Pressed by a thumb with 14 to 18 N, many times a day, this part pushes a spindle inwards to release the drive of a syringe pump. The spindle is 13 mm across, slides in a bore of the same size and stands 3 mm out of a flat block face; it has an M5 × 0.8 thread in its end, usable for 8.7 mm, beyond which a guide rod passes. After 3 mm the part must stop against the block, and it must not work loose or catch the rod. It is wiped with alcohol; we need 1,000 a year.

The stop decides the diameter. A 15.5 mm head overlaps the 13 mm bore by 1.25 mm all round, so it lands on the block and takes a hard thumb there instead of passing it to the drive. It also gives the thumb a fair surface. The head is 6 mm thick, enough to grip while screwing it in, with a 0.8 mm chamfer on the pressed edge.

Turned from brass bar in one piece with its M5 stud, it needs no coating to stand the alcohol. The stud is 7.5 mm long and so ends 1.2 mm before the thread does, clear of the guide rod. A relief 1.3 mm long and 3.8 mm in diameter under the head lets it seat flat on the spindle. Thread-locker keeps it there.

CAD program (FreeCAD, mm):

```python
"""Button."""

import FreeCAD as App
import Part
from FreeCAD import Vector

BUTTON_D, BUTTON_L, BUTTON_CHAMFER = 15.5, 6, 0.8
BUTTON_STUD = 5
BUTTON_STUD_L = 7.5
BUTTON_RELIEF = (1.3, 3.8)
DOWN = Vector(0, 0, -1)

button = Part.makeCylinder(BUTTON_D / 2, BUTTON_L)
top_edges = [e for e in button.Edges if e.CenterOfMass.z > BUTTON_L - 0.01]
button = button.makeChamfer(BUTTON_CHAMFER, top_edges)

stud = Part.makeCylinder(BUTTON_STUD / 2, BUTTON_STUD_L, Vector(0, 0, 0), DOWN)
# thread relief
relief = Part.makeCylinder(BUTTON_STUD / 2, BUTTON_RELIEF[0], Vector(0, 0, 0), DOWN)
relief = relief.cut(
    Part.makeCylinder(BUTTON_RELIEF[1] / 2, BUTTON_RELIEF[0], Vector(0, 0, 0), DOWN)
)
stud = stud.cut(relief)

result = button.fuse(stud).removeSplitter()
Part.show(result)
```
